- Shows a motor's power, voltages, speed, protection class and serial number for as long as the motor lasts.
- It lies on a flat, painted pad on the side of the frame, 85 mm long and 29 mm high, down to where the frame's round barrel rises out of it.
- Datum: the midpoint between two 2 mm holes in the pad, 73 mm apart on a level line. This line is 12.5 mm below the pad's upper edge.
- Grooved pins go into these holes. Their shanks measure 2.06 mm and their round heads 3.5 mm.
- It carries no load, but the frame under it is warm all day and it gets wiped clean of dust and damp.
- 20,000 a year, each with its own number.

The text has to outlast years of warmth, damp and wiping, which would age a glued label. The plate is therefore aluminium, which doesn't rust and is soft enough to stamp a number into. At 20,000 a year it is pierced and blanked from strip in one stroke, then tumbled to take off the burrs.

It measures 79 x 25 mm, which uses the pad up to its upper edge and leaves 3 mm at each end. Nothing loads it and the pad backs it all over, so 0.6 mm is thick enough.

The two holes are 2.3 mm, 73 mm apart. That gives the pins 0.24 mm of play for scatter between the holes in plate and frame, while the 3.5 mm heads still cover them. Outside each hole 1.85 mm of metal is left, three times the thickness, so the edge doesn't tear or bulge when it is pierced. The corners are rounded to 2 mm, so they don't catch a cloth.

The part in OpenSCAD (millimetres):

```openscad
// Rating plate.

$fn = 96;

PLATE_L = 79;
PLATE_W = 25;
PLATE_T = 0.6;
PLATE_PINS = 73;

PLATE_CORNER = 2;
PLATE_HOLE = 2.3;

eps = 0.01;

// A block with round corners that stands on the XY plane.
module block(length, width, radius, height) {
    linear_extrude(height)
        offset(r = radius)
            square([length - 2 * radius, width - 2 * radius], center = true);
}

difference() {
    block(PLATE_L, PLATE_W, PLATE_CORNER, PLATE_T);
    for (x = [-PLATE_PINS / 2, PLATE_PINS / 2])
        translate([x, 0, -eps])
            cylinder(d = PLATE_HOLE, h = PLATE_T + 2 * eps);
}
```
